A lawn mower's sealed electronics box has a window of 56 × 46 mm in its plastic floor. An aluminium plate of 72 × 66 mm closes it from below and cools a 5 W computer that reaches up through the window. Design the seal between floor and plate. Measured from the window's centre, four round collars of 6 mm at (±30, ±27) stand down from the floor and hold the plate 2 mm away from it; the plate's screws run through them. The joint faces wet grass and a hose jet from below, and dealers will open it now and then. 20,000 are needed a year.

The collars already set the gap, so the seal only has to fill 2 mm with a steady, low pressure. Solid rubber would push hard on a thin plastic floor. Closed-cell foam does not, and it forgives a floor that is slightly warped.

I take sheet 3 mm thick, which the collars let the screws squeeze by a third and no further. The outline follows the plate, 72 × 66 mm with corners of 3 mm, and the opening follows the window. That leaves a band 8 mm wide at the sides and 10 mm at the ends.

Four holes of 6.2 mm slip over the collars and locate the gasket while the plate is offered up. The narrowest foam, between a hole and the window's rounded corner, is 2.5 mm. A flat shape with plain holes is die cut in one stroke.

The part in build123d (millimetres):

```python
"""Spreader gasket."""

import functools
from build123d import *

def corners(w, h, x=0, y=0):
    return [(x + w / 2, y - h / 2), (x + w / 2, y + h / 2), (x - w / 2, y + h / 2), (x - w / 2, y - h / 2)]


VISION_WINDOW = (56, 46)
SPREADER = (72, 66, 4)
SPREADER_SCREWS = corners(60, 54)
CUT = Mode.SUBTRACT
COLLAR_D, GASKET_T = 6, 3  # collars set how far a foam gasket is squeezed


@functools.cache
def make_gasket(size, window, holes):
    with BuildPart() as gasket:
        with BuildSketch():
            RectangleRounded(*size)
            RectangleRounded(*window, 3, mode=CUT)
            with Locations(*holes):
                Circle(COLLAR_D / 2 + 0.1, mode=CUT)
        extrude(amount=GASKET_T)
    return gasket.part


result = make_gasket((*SPREADER[:2], 3), VISION_WINDOW, tuple(SPREADER_SCREWS))
```
